Six Peltier modules drive the sample block of a thermal cycler. Design the sink that takes their heat: about 400 W of drive power at full current, plus what they draw from the block.

Datum: centre of the plane on which the modules lie. The modules are 30 x 30 mm, at x = 0 and ±35, y = ±18. Eight M3 screws pass up from below at x = ±17.5 and ±52.5, y = ±18, each pulling 1,000 N through disc springs 8 mm across.

The sink hangs under a 2 mm steel plate whose top lies 0.5 mm below the datum. The plate has an opening of 130 x 106 mm and 4.5 mm holes at x = ±67.1, y = ±60. Below it there is room 152 mm wide, 71 mm to the front and 58 mm down. A 120 mm fan blows up from beneath, and the air leaves at the rear. The tips of the fan's four M4 screws stand 6.4 mm up into this room at x = ±52.5, y = ±52.5. Yearly need: 1,500.

Straight fins running front to rear suit an extrusion in 6063, sawn to 140 mm. Only the module face and the seat around it need milling.

The base is 146 mm wide and 6.5 mm thick. A pad of 128 x 104 mm rises 2.5 mm through the plate's opening, so the modules and their leads stay clear of its cut edge.

The fins are 1.6 mm thick and 46 mm high, which leaves 5.5 mm below them for air to spread. Their pitch is 35 / 6 = 5.83 mm, so a fin position falls exactly on each row of clamp screws. Those four fins are left out, giving 10 mm channels for the 8 mm springs. The outer two channels also clear the tips of the fan's screws, which reach 0.9 mm above the fins' lower edges. The remaining 21 fins have 21 x 2 x 46 x 140 mm = 0.27 m² of surface.

Eight 3.4 mm holes pass the clamp screws. Four tapped M4 holes between the outer fins take the screws that hang the sink.

The part in build123d (millimetres):

```python
"""Heat sink. z = 0 is the seat under the steel plate, 2.5 mm below the brief's datum."""

from build123d import *

PITCH = 9
PELTIER_PITCH = 35
PELTIER_Y = 2 * PITCH
CLAMP_SCREWS = [(i * PELTIER_PITCH / 2, j * PELTIER_Y) for j in (-1, 1) for i in (-3, -1, 1, 3)]  # one on each side of every module
PAD, PAD_H = (128, 104), 2.5  # the sink's raised face keeps the leads off the edge of the plate's opening
SINK, SINK_BASE, FIN_H, FIN_T, FIN_PITCH = (146, 140), 6.5, 46, 1.6, PELTIER_PITCH / 6
FINS = [i * FIN_PITCH for i in range(-12, 13) if i % 6 != 3]
SINK_SCREWS = [(s * 11.5 * FIN_PITCH, y) for s in (-1, 1) for y in (-60, 60)]
HANGING = (Align.CENTER, Align.CENTER, Align.MAX)


def bore(places, d, depth=8):
    """Drills holes of this depth, centred on each place."""
    with Locations(*places):
        Cylinder(d / 2, depth, mode=Mode.SUBTRACT)


with BuildPart() as p:
    Box(*SINK, SINK_BASE, align=HANGING)
    with BuildSketch():
        RectangleRounded(*PAD, 1)
    extrude(amount=PAD_H)
    with Locations(*((x, 0, -SINK_BASE) for x in FINS)):
        Box(FIN_T, SINK[1], FIN_H, align=HANGING)
    bore([Pos(place) for place in CLAMP_SCREWS], 3.4, 2 * SINK_BASE)
    bore([Pos(place) for place in SINK_SCREWS], 4, 2 * SINK_BASE)

result = p.part
```
